Points are (y, z) in mm from a robot finger's knuckle axis, z along the straight finger, y to the back.

- Purpose: makes the fingertip follow when the middle joint bends by 90°.
- Ends: 2 mm hardened pins at (-2.3, 41.2) in the first segment and (-3.6, 70.2) in the fingertip.
- The fingertip pivots at (-7, 73). It bears 20 N on its pad, up to 24.5 mm beyond that pivot.
- Slots: 2.8 mm wide in the middle segment and the fingertip; 7.5 mm between the first segment's ears.
- In the way: the middle joint's 2 mm pin at (0.5, 44), and another link's eye of 2 mm radius at (-6.5, 48.5).
- A flat lead, 0.2 mm thick, passes between that eye and this link.
- Greased, indoors, no seals.
- 4,000 a year.

With the finger straight, the tip's crank gives a lever of 3.3 mm. The load at the very end then presses the link with 20 x 24.5 / 3.3 = about 150 N.

A flat outline suits laser cutting. I take 304 sheet, 2.5 mm thick, which leaves 0.3 mm in the slot. The two eyes are reamed to 2.01 mm, close on their pins, because play here shows at the fingertip. Tumbling and polishing take off the edges that could cut the lead.

A straight shank would leave 0.7 mm beside the other link's eye. A knee at (-1.7, 46) doubles that to about 1.4 mm, for the lead. That is with the finger straight. As the joint bends, this link's lower eye passes the other eye, and at about 78° the gap is down to 8.32 - 3.96 - 2 - 1.8 = 0.56 mm: the distances of the two eyes from the middle joint, less their radii. The 0.2 mm lead still passes. The shank is 2.3 mm wide, so it also clears the middle joint's pin by nearly 0.3 mm.

The knee lies 0.8 mm off the line of force. Bending and pressure together come to about 80 MPa, which soft 304 bears.

The model, in FreeCAD:

```python
"""Tip link, lying flat: x and y here are the finger's y and z, and the thickness is centred on z = 0."""

import math
import FreeCAD as App
import Part
from FreeCAD import Vector

PIN = 2.0  # all link pins
SNUG = 0.01
TIP_ANCHOR, TIP_KNEE, TIP_CRANK = (-2.3, 41.2), (-1.7, 46.0), (-3.6, 70.2)  # the knee lets the touch lead pass the forked link's eye
LINK_T = 2.5
TIP_LINK_EYE = 1.8
LINK_WAIST = 1.15


def link_shape(anchor, knee, crank, eye, waist):
    """Two eyes and the shank between them, which may have a knee."""
    way_in = (knee - anchor).normalize()
    way_out = (crank - knee).normalize()
    left_in = Vector(-way_in.y, way_in.x, 0)
    left_out = Vector(-way_out.y, way_out.x, 0)
    reach = math.sqrt(eye**2 - waist**2)  # from an eye's centre to where the shank's sides meet it

    # right side, rounded at the knee
    a_right = anchor + way_in * reach - left_in * waist
    k_in = knee - left_in * waist
    k_crown = knee - (left_in + left_out).normalize() * waist
    k_out = knee - left_out * waist
    c_right = crank - way_out * reach - left_out * waist
    # left side, with a sharp inner corner at the knee
    c_left = crank - way_out * reach + left_out * waist
    k_left = knee + (left_in + left_out) * (waist / (1 + left_in.dot(left_out)))
    a_left = anchor + way_in * reach + left_in * waist

    return Part.Face(Part.Wire([
        Part.LineSegment(a_right, k_in).toShape(),
        Part.Arc(k_in, k_crown, k_out).toShape(),
        Part.LineSegment(k_out, c_right).toShape(),
        Part.Arc(c_right, crank + way_out * eye, c_left).toShape(),
        Part.LineSegment(c_left, k_left).toShape(),
        Part.LineSegment(k_left, a_left).toShape(),
        Part.Arc(a_left, anchor - way_in * eye, a_right).toShape(),
    ]))


points = [Vector(x, y, -LINK_T / 2) for x, y in (TIP_ANCHOR, TIP_KNEE, TIP_CRANK)]
link = link_shape(*points, eye=TIP_LINK_EYE, waist=LINK_WAIST).extrude(Vector(0, 0, LINK_T))

for p in (points[0], points[-1]):
    link = link.cut(Part.makeCylinder((PIN + SNUG) / 2, LINK_T + 1, p - Vector(0, 0, 0.5)))

result = link
Part.show(result)
```
